Every mast roller on our driverless stacker needs a stub axle, and one design should serve all twelve, so 3,600 a year.

Distances are from the outer face of the plate that carries the stub. The roller has a sealed bearing of 35 mm bore, whose inner ring is 19 wide and starts 4 out. A 1 mm pack of shims, 35 x 45, lies on each side of that ring; fitters move shims across to set side play. The rail in which the roller runs has its web at least 30 out, and nothing may touch it except the roller.

Some carrying plates are 20 thick, others 18. Across the back of the 18 mm ones another roller passes, so that side must end up flat.

Worst load: 28 kN across the stub at the ring's middle, with the load side-shifted and in a jolt. The stub never turns.

Turned from S355 bar, because the stub is welded into its plate and that steel welds readily.

The seat is 39.9 mm for a 40 mm hole and 17.5 mm long, just under the thinner plate. Its back edge has a 5 mm bevel: the bead lies in there and is ground flush, so the roller behind runs past. A 46 mm collar, 3 mm thick, locates the stub on the plate's face and backs the shims.

The journal is ground to 34.98 mm and leaves 21 mm between collar and circlip groove: ring and both shim packs. The stub ends at 28.6 mm, 1.4 mm short of the nearest web.

At the journal's root 28 kN acts on a 10.5 mm lever, 294 N m, which gives 70 MPa. The bearing's bore sets the diameter, not strength.

The part in build123d (millimetres):

```python
"""Roller stub."""

import math
from build123d import *

WELD_FIT, WELD_BEVEL = 0.1, 5  # a stub that is welded in is this much under its seat, and bevelled for the bead
PIN_FIT = 0.04  # a pin that slides in is this much under its bore; the stub's journal is only half as much under
RAIL_WALL = 18
ROLLER_BORE = 35
STUB_SEAT = 40
STUB_COLLAR = 3
ROLLER_W = 19
SHIM_T = 1  # a pack of shims on each side of a roller; moving them over sets its side play
STUB_GRIP = STUB_COLLAR + ROLLER_W + 2 * SHIM_T


def outline(points):
    """A flat face through corners (x, y), or (x, y, radius) where they are rounded."""
    spots, rounds = [Vector(p[:2]) for p in points], []
    for k, (point, spot) in enumerate(zip(points, spots)):
        back, on = (spots[k - 1] - spot).normalized(), (spots[(k + 1) % len(spots)] - spot).normalized()
        radius, half = point[2] if len(point) > 2 else 0, math.acos(max(-1, min(1, back.dot(on)))) / 2
        reach = radius / math.tan(half)
        rounds.append([spot + back * reach, spot + (back + on).normalized() * (radius / math.sin(half) - radius), spot + on * reach] if radius else [spot])
    edges = []
    for here, after in zip(rounds, rounds[1:] + rounds[:1]):
        edges += [Edge.make_three_point_arc(*here)] if len(here) == 3 else []
        edges += [Edge.make_line(here[-1], after[0])] if (here[-1] - after[0]).length > 1e-6 else []
    face = Face(Wire(edges))
    return face if face.normal_at().Z > 0 else -face


def turned(points):
    """Revolves a half section (radius, z) about z."""
    revolve(Plane.XZ * outline(points), Axis.Z)


CIRCLIPS = {16: (1, 15.2, 3), 30: (1.5, 28.6, 4.2), 35: (1.5, 33, 4.7), 50: (2, 47, 6)}  # DIN 471: thickness, groove, width

seat, journal, back = (STUB_SEAT - WELD_FIT) / 2, (ROLLER_BORE - PIN_FIT / 2) / 2, 0.5 - RAIL_WALL
root, slot, edge, bevel = CIRCLIPS[ROLLER_BORE][1] / 2, STUB_GRIP + CIRCLIPS[ROLLER_BORE][0] + 0.1, 3, WELD_BEVEL
with BuildPart() as stub:  # welded into its plate from the back, in the bevel, and ground flush
    turned([(0, back), (seat - bevel, back), (seat, back + bevel), (seat, 0), (23, 0), (23, STUB_COLLAR), (journal, STUB_COLLAR), (journal, STUB_GRIP),
            (root, STUB_GRIP), (root, slot), (journal, slot), (journal, slot + edge - 0.5), (journal - 0.5, slot + edge), (0, slot + edge)])

result = stub.part
```
